- The front and side wall of a low enclosure on a rover's deck. It keeps sand and rain off cables and switches.
- Datum: the deck's top, its front edge and the centre line.
- The deck is 588 mm wide, with front corners cut off by 52 x 52 mm; the wall follows its edge. Another wall takes over 213 mm aft.
- A foam seal, squeezed to 2 mm, lies on the deck. The underside of the lid is at 70 mm, and the lid is permanently joined to the wall.
- Two tether rings have M6 studs 215 mm each side of the centre, 40 mm up. Blocks behind the wall take their pull.
- A 22 mm reset button sits on the right side, 130 mm aft and 40 mm up.
- Each side offers a spare M4 thread 168 mm aft and 57 mm up.
- Two a year.

The tether's pull goes into the blocks, so this wall only has to keep its shape, seal and withstand a thumb on the button. Sheet of 2 mm does that.

I cut one strip, about 950 mm long and 68 mm tall, and fold it four times by 45 degrees to follow the deck's cut corners. A single strip leaves no joints along the front, where sand and rain arrive. Its height fills the space between squeezed foam and lid.

5052 folds at an inner radius equal to its thickness and welds well. All holes are laser-cut in the flat: two of 6.6 mm for the ring studs, one of 22.3 mm for the button, and two of 5.4 mm for clinch nuts, because 2 mm of aluminium is too thin for a useful M4 thread. The wall is welded under the lid and painted afterwards.

CAD program (CadQuery, mm):

```python
"""Hood front. x = 0 lies 426 aft of the deck's front edge, and x runs aft; y runs to the right from the centre line; z = 0 is the wall's lower edge, 2 above the deck."""

import math
import cadquery as cq

LEFT, RIGHT = -1, 1
SIDES = (LEFT, RIGHT)
DECK_TOP = 348
DECK_X, DECK_Y, DECK_CORNER = (-426, 448), 294, 52
HOOD_TOP, LID_T, HOOD_T = 420, 2, 2
HOOD_X = -213
WALL_SCREW = (-258, 405)
FOAM_GAP = 2
EYE_Y, EYE_Z = 215, 388
BAY_X = -296
CLEAR = {3: 3.4, 4: 4.5, 5: 5.5, 6: 6.6, 8: 9}
CLINCH = {4: (5.4, 7.9), 5: (6.4, 8.7)}             # hole and body of a self-clinching nut

HOOD_H, HOOD_FOOT = HOOD_TOP - LID_T - DECK_TOP, DECK_TOP + FOAM_GAP  # its walls stand on a foam seal all round


def hood_block(offset):
    """Block bounded by the wall's centre line moved outward by offset, with its four bends rounded."""
    miter = offset * math.tan(math.radians(22.5))
    half = [
        (HOOD_X, DECK_Y - 1 + offset),
        (DECK_X[0] + DECK_CORNER + 0.4 - miter, DECK_Y - 1 + offset),
        (DECK_X[0] + 1 - offset, DECK_Y - DECK_CORNER - 0.4 + miter),
    ]
    outline = [(x, -y) for x, y in half] + half[::-1]
    return (
        cq.Workplane("XY")
        .polyline(outline)
        .close()
        .extrude(HOOD_H - FOAM_GAP)
        .edges("|Z and (not >X)")
        .fillet(1.5 * HOOD_T + offset)
    )


# Sheet with an inner bend radius of one thickness
wall = hood_block(HOOD_T / 2).cut(hood_block(-HOOD_T / 2))

eye_holes = (
    cq.Workplane("YZ", origin=(DECK_X[0], 0, EYE_Z - HOOD_FOOT))
    .pushPoints([(s * EYE_Y, 0) for s in SIDES])
    .circle(CLEAR[6] / 2)
    .extrude(HOOD_T)
)

# the reset button, out of the lifter's sweep
reset_hole = (
    cq.Workplane("XZ", origin=(BAY_X, DECK_Y, EYE_Z - HOOD_FOOT))
    .circle(22.3 / 2)
    .extrude(HOOD_T)
)

# One bore through both side walls
screw_holes = (
    cq.Workplane("XZ", origin=(WALL_SCREW[0], DECK_Y, WALL_SCREW[1] - HOOD_FOOT))
    .circle(CLINCH[4][0] / 2)
    .extrude(2 * DECK_Y)
)

result = wall.cut(eye_holes).cut(reset_hole).cut(screw_holes)
```
